A field marking robot carries its paint jug in a sheet metal well that hangs from the cover. The cover alone should not carry the jug, so the well needs a support from the chassis below.

1. The chassis floor here is flat 2.5 mm aluminium sheet with its top at z = 192.5 mm above ground. It is free from x = 300 to 395 mm ahead of the drive axle, and 200 mm to each side of the centreline.
2. The well's underside is at z = 256, 264 mm wide. A 3 mm rubber pad goes between.
3. The jug's centre lies at x = 343 on the centreline. It is 248 mm wide, with a flat base of 196 mm between its rounded edges.
4. Load: 120 N from the full jug, three times that on a jolt.
5. The cover with its well lifts off freely.

We need 200 a year, for outdoor use with spilt paint.

A plain folded channel does this: 2 mm 5052 sheet, laser-cut, bent twice and welded by its two legs to the aluminium floor. Nothing fastens it to the well, so the cover lifts away.

Height follows from the neighbours: 256 - 3 - 192.5 = 60.5 mm. The channel is 84 mm long and centred on x = 346, 3 mm from the jug's centre, so the load comes down between the legs. It is 240 mm wide, 44 mm more than the jug's flat base, which keeps a full jug from rocking sideways.

With the whole 360 N jolt at mid-span, the top sees 360 x 84 / 4 = 7,560 N mm. Its section is 240 x 2² / 6 = 160 mm³, so the stress is 47 MPa, about a quarter of the sheet's yield. The ends stay open, so spilt paint drains out.

CAD program (CadQuery, mm):

```python
"""Well bearer.

The origin is on top of the chassis floor at the bearer's middle: x = 346 from the drive axle, z = 192.5 above ground.
"""

import cadquery as cq

WALL = 2.5
SKIN = 2
CASTER_H = 190
NOSE_TOP = CASTER_H + WALL
BEARER_L = 84
BEARER_W = 240
PAD_T = 3
WELL_Z = 256

height = WELL_Z - PAD_T - NOSE_TOP

inside = (
    cq.Workplane("XY")
    .box(BEARER_L - 2 * SKIN, BEARER_W, height - SKIN, centered=(True, True, False))
    .edges("|Y and >Z")
    .fillet(SKIN)
)
bearer = (
    cq.Workplane("XY")
    .box(BEARER_L, BEARER_W, height, centered=(True, True, False))
    .edges("|Y and >Z")
    .fillet(2 * SKIN)
    .cut(inside)
)

result = bearer
```
